Four rubber mounts carry a 30 kg control cabinet, and they need a common support between two uprights. The uprights are 50 mm square tubes with 6 mm corner radii, centred 395 mm either side of the middle; they hang from arms and end 304 mm below them. From a datum 169 mm below the arms, on the centreline, the mounts sit at ±326 mm across and ±98 mm in height. Each mount is 32 mm across, with a neck 16 mm in diameter and 3 mm long that locates it, and a 32 mm rebound washer behind. The cabinet is 180 mm deep along the track, and its back stands 15 mm off the support. The carrier starts and stops along its track all day, and the buffers at the track's ends stop it at about 4.5 m/s²; 20 are needed a year.

With 30 kg on four mounts, each point carries about 75 N of weight, which acts in the sheet's own plane. What bends the sheet is the overhang: 294 N at about 105 mm is 31 N m, or 79 N on each mount over their 196 mm of height. A stop on the buffers adds 34 N. Those 113 N, 88 mm from the weld at the sheet's outer edge, make 9.9 N m. Even if only a strip 45 mm wide bears it, that is about 150 MPa against a yield of 235, so this can be flat sheet. The mount's neck is 3 mm long, so 3 mm S235 lets it fill the hole without standing proud of the rebound washer's face. The 16.2 mm holes locate the necks with 0.2 mm of play.

The plate is 828 × 294 mm. It ends where the tubes' outer corner radii begin, so its edges lie on flat wall for welding, and it stops 10 mm below the arms.

A window of 572 × 180 mm takes out the middle, which carries nothing, and saves about 2.4 kg. Its corners have a 20 mm radius so that the remaining frame has no sharp notch. Laser cutting makes outline, window and holes in one setting, and there are no bends.

CAD program (OpenSCAD, mm):

```openscad
// Cabinet backing.
//
// x runs across and y upward. y = 0 is 555 mm above the brief's datum, which is at y = CABINET_Z.
// The face at z = 0 lies on the uprights.

$fn = 96;

SIDES = [-1, 1];
TUBE_R = 6;
FRAME_TOP = -286;
FRAME_H = 100;
FRAME_LOW = FRAME_TOP - FRAME_H;
CABINET_H = 270;
CABINET_Z = -555;
LEG_X = 395;
LEG_W = 50;
BACKING_T = 3;
MOUNT_NECK = 16;
MOUNTS = [for (i = SIDES, j = SIDES) [i * 326, j * 98]];
LEG_ZS = [CABINET_Z - CABINET_H / 2, FRAME_LOW];

function both(half) = [-half, half];

module panel(xs, ys, radius) {
    offset(r = radius) offset(delta = -radius)
        translate([xs[0], ys[0]])
            square([xs[1] - xs[0], ys[1] - ys[0]]);
}

linear_extrude(BACKING_T)
    difference() {
        panel(both(LEG_X + LEG_W / 2 - TUBE_R), [LEG_ZS[0], LEG_ZS[1] - 10], 3);
        panel(both(MOUNTS[3][0] - 40), [CABINET_Z - 90, CABINET_Z + 90], 20);
        for (p = MOUNTS)
            translate([p[0], CABINET_Z + p[1]])
                circle(d = MOUNT_NECK + 0.2);
    }
```
